An air distributor worn on the forearm is a moulded cup of black ABS, open at one end. We need the part that shuts it and brings the air in, 5,000 a year.

Take the cup's open rim as z = 0, with the cup on the +z side. The rim is 15 x 54 mm outside, with corners of 4 mm and a wall of 1.8 mm. Two ribs cross the inside from z = 5 inward. The air comes through a polyurethane hose, 4 mm bore and 7 mm outside, which leaves along -z from the middle of the rim and is held by a 5 mm wide clamp.

The pump can reach 150 kPa against a closed line. Someone may also snag the hose and pull it with 30 N. The joint is never opened again and must stay tight.

The air can creep between rim and plate as far as the weld. On 12.6 x 51.6 mm, 150 kPa pushes with 98 N; the hose adds 30 N. Since the joint is never opened and the cup is ABS, I mould the lid in ABS too and weld it by ultrasound.

A ridge 0.6 mm wide and 0.35 high runs along the middle of the rim and melts into the seam. Its length is about 125 mm, so 128 N gives 128 / (125 x 0.6) = 1.7 MPa, even if the weld grows no wider than the ridge.

The plate is 1.8 mm thick, like the cup's wall. Inside it, a ring-shaped tongue 1.5 mm high locates the lid with 0.1 mm of play and ends well short of the ribs.

The hose goes on a barb 8 mm long and 4.5 mm across, with one ridge that stretches the 4 mm bore. Two jaws in the tool form that ridge. It stands 6 mm from the plate, so the 5 mm clamp sits behind it with 1 mm to spare. Halfway along the barb, at 4 mm, it would leave the clamp too little room, and the clamp would ride up on it by at least 1 mm. The air hole tapers from 2.6 to 2.4 mm, so its pin draws out.

The part in build123d (millimetres):

```python
"""Manifold lid. z = 0 is the plate's face, which meets the cup's rim once the ridge on it has melted into the seam"""

from build123d import *

DRAFT = 1
NIPPLE_D = 4.5
NIPPLE_LONG = 8
NIPPLE_NECK = 6  # from the plate to the barb's ridge: room for the hose's 5 mm clamp
BARB_D = 3.9
BARB_LONG = 6
BARB_RIDGE = 0.27
MANIFOLD = (34, 54, 15)
MANIFOLD_WALL = 1.8
WELD_RIDGE = (0.6, 0.35)  # width and height of the lid's energy director


def barb_outline(start, way=1, d=BARB_D, long=BARB_LONG, neck=BARB_LONG / 2):
    """Outline (r, z) of a barb with one ridge that stands on z = start. Its neck runs from there to the ridge."""
    ridge, tip = start + way * neck, start + way * long
    return [(0, start), (d / 2 + 0.03, start), (d / 2, ridge), (d / 2 + BARB_RIDGE, ridge), (d / 2 - BARB_RIDGE, tip), (0, tip)]


def turned(outline):
    """A body of revolution about z."""
    with BuildPart() as part:
        with BuildSketch(Plane.XZ):
            Polygon(*outline, align=None)
        revolve()
    return part.part


def manifold_outline(inset, z):
    with BuildSketch(Plane.XY.offset(z)) as sketch:
        RectangleRounded(MANIFOLD[2] - 2 * inset, MANIFOLD[1] - 2 * inset, 4 - inset)
    return sketch.sketch


wide, high = WELD_RIDGE
with BuildPart() as part:
    with BuildSketch(Plane.XZ):
        with Locations(((MANIFOLD[2] - MANIFOLD_WALL) / 2, 0)):
            Polygon((-wide / 2, 0), (wide / 2, 0), (0, high), align=None)
    sweep(path=manifold_outline(MANIFOLD_WALL / 2, 0).wire())
    extrude(manifold_outline(0, 0), amount=-MANIFOLD_WALL, taper=DRAFT)
    extrude(manifold_outline(MANIFOLD_WALL + 0.1, 0), amount=1.5, taper=3)  # a tongue locates it
    extrude(manifold_outline(MANIFOLD_WALL + 1.3, 0), amount=1.5, mode=Mode.SUBTRACT)
    end = -MANIFOLD_WALL - NIPPLE_LONG
    add(turned(barb_outline(-MANIFOLD_WALL, -1, NIPPLE_D, NIPPLE_LONG, NIPPLE_NECK)))
    add(turned([(0, 0), (1.3, 0), (1.2, end), (0, end)]), mode=Mode.SUBTRACT)

result = part.part
```
